One hand carries a bench vacuum pump by this part. The unit weighs up to 12 kg, and the handle must bear four times that: 12 x 9.81 x 4 = 471 N, straight up.

It stands on the flat plastic top of the case. Under the top lies a steel plate with two M6 threads, 115 mm apart from left to right, which take screws from above. The screws come with bonded sealing washers, 11 mm across and 1 mm thick. Take the point midway between the threads as datum.

Four gloved fingers need an opening of at least 90 x 30 mm. The handle may rise 90 mm above the top. Behind it, stay within 30 mm of the datum, since a hose connector stands there.

The case is wiped with ethanol, and liquid must not collect in the handle. 1,500 a year.

I make the handle as one moulding in 30% glass-filled nylon: a bar on two legs, 137 mm long, 22 wide and 40 high. The opening is 93 mm wide and 33 high.

The bar is 7 mm high. Two channels from below leave a 3 mm top and three ribs, so no part of it is thick enough to sink. Its section modulus is about 92 mm³. Even if its ends could turn freely, 471 x 93 / 8 = 5,480 N·mm would give about 60 MPa.

Each leg is hollow and open at the top, so the screw and its key go in from above. The screw clamps a 4 mm floor. Half the load, 236 N, shears that floor round the 11 mm washer at 236 / (π x 11 x 4) = 1.7 MPa.

Open legs would fill when the case is wiped. A 3 mm hole drilled in the back of each, just above the floor, drains them.

The model, in FreeCAD:

```python
"""Handle."""

import math

import FreeCAD as App
import Part
from FreeCAD import Vector

WALL = 3
DRAFT = 0.6
HANDLE_L, HANDLE_W, HANDLE_H, HANDLE_LEG, HANDLE_BAR, HANDLE_FLOOR, DRAIN_D = 137, 22, 40, 22, 7, 4, 3
HANDLE_GAP, HANDLE_UNDER = HANDLE_L / 2 - HANDLE_LEG, HANDLE_H - HANDLE_BAR
HANDLE_WINDOW = [(-HANDLE_GAP, 0), (HANDLE_GAP, 0), (HANDLE_GAP - 0.5, HANDLE_UNDER, 4), (0.5 - HANDLE_GAP, HANDLE_UNDER, 4)]
HANDLE_HOLES = [(s * (HANDLE_L - HANDLE_LEG) / 2, 0) for s in (-1, 1)]
HANDLE_DRAINS = [Vector(x, HANDLE_W / 2, HANDLE_FLOOR + DRAIN_D / 2 + 0.1) for x, y in HANDLE_HOLES]


def outline(points, z=0):
    """A polygon; a third number rounds that corner."""
    corners = [Vector(p[0], p[1], z) for p in points]
    ends, arcs = [], []
    for i, point in enumerate(points):
        corner = corners[i]
        if len(point) < 3:
            ends.append((corner, corner))
            arcs.append(None)
            continue
        r = point[2]
        back = (corners[i - 1] - corner).normalize()
        ahead = (corners[(i + 1) % len(corners)] - corner).normalize()
        angle = back.getAngle(ahead) / 2
        reach = r / math.tan(angle)
        start, end = corner + back * reach, corner + ahead * reach
        middle = corner + (back + ahead).normalize() * (r / math.sin(angle) - r)
        ends.append((start, end))
        arcs.append(Part.Arc(start, middle, end).toShape())
    edges = []
    for i, arc in enumerate(arcs):
        if arc:
            edges.append(arc)
        edges.append(Part.LineSegment(ends[i][1], ends[(i + 1) % len(ends)][0]).toShape())
    return Part.Wire(edges)


def oblong(w, h, r, x=0, y=0):
    return [(x + i * w / 2, y + j * h / 2, r) for i, j in ((-1, -1), (1, -1), (1, 1), (-1, 1))]


def prism(w, h, r, z0, z1, taper, x=0, y=0):
    """A rounded oblong at z0, drawn to z1 and narrowing on the way."""
    inset = abs(z1 - z0) * math.tan(math.radians(taper))
    first = outline(oblong(w, h, r, x, y), z0)
    last = outline(oblong(w - 2 * inset, h - 2 * inset, r - inset, x, y), z1)
    return Part.makeLoft([first, last], True, True)


def across(points):
    """An outline of (x, z), drawn along y through the whole width."""
    wire = outline(points)
    wire.rotate(Vector(0, 0, 0), Vector(1, 0, 0), 90)
    wire.translate(Vector(0, HANDLE_W, 0))
    return Part.Face(wire).extrude(Vector(0, -2 * HANDLE_W, 0))


drilled = True

half = HANDLE_L / 2
p = prism(HANDLE_L, HANDLE_W, 2, 0, HANDLE_H, DRAFT)
slope = [(half + 12, 0), (half - 16, HANDLE_H, 5)]
p = p.common(across([*slope, *[(-x, *rest) for x, *rest in slope[::-1]]]))
p = p.cut(across(HANDLE_WINDOW))
for y in (-4.4, 4.4):
    p = p.cut(prism(2 * HANDLE_GAP - 1, 6.2, 1, HANDLE_UNDER - 5, HANDLE_H - WALL, 1, y=y))
for x, y in HANDLE_HOLES:
    p = p.cut(prism(16.5, 16.5, 2, HANDLE_H, HANDLE_FLOOR, DRAFT, x, y))
    p = p.cut(Part.makeCylinder(6.6 / 2, HANDLE_FLOOR, Vector(x, y, 0)))
if drilled:
    for at in HANDLE_DRAINS:
        p = p.cut(Part.makeCylinder(DRAIN_D / 2, WALL + 1, at, Vector(0, -1, 0)))

result = p.removeSplitter()
Part.show(result)
```
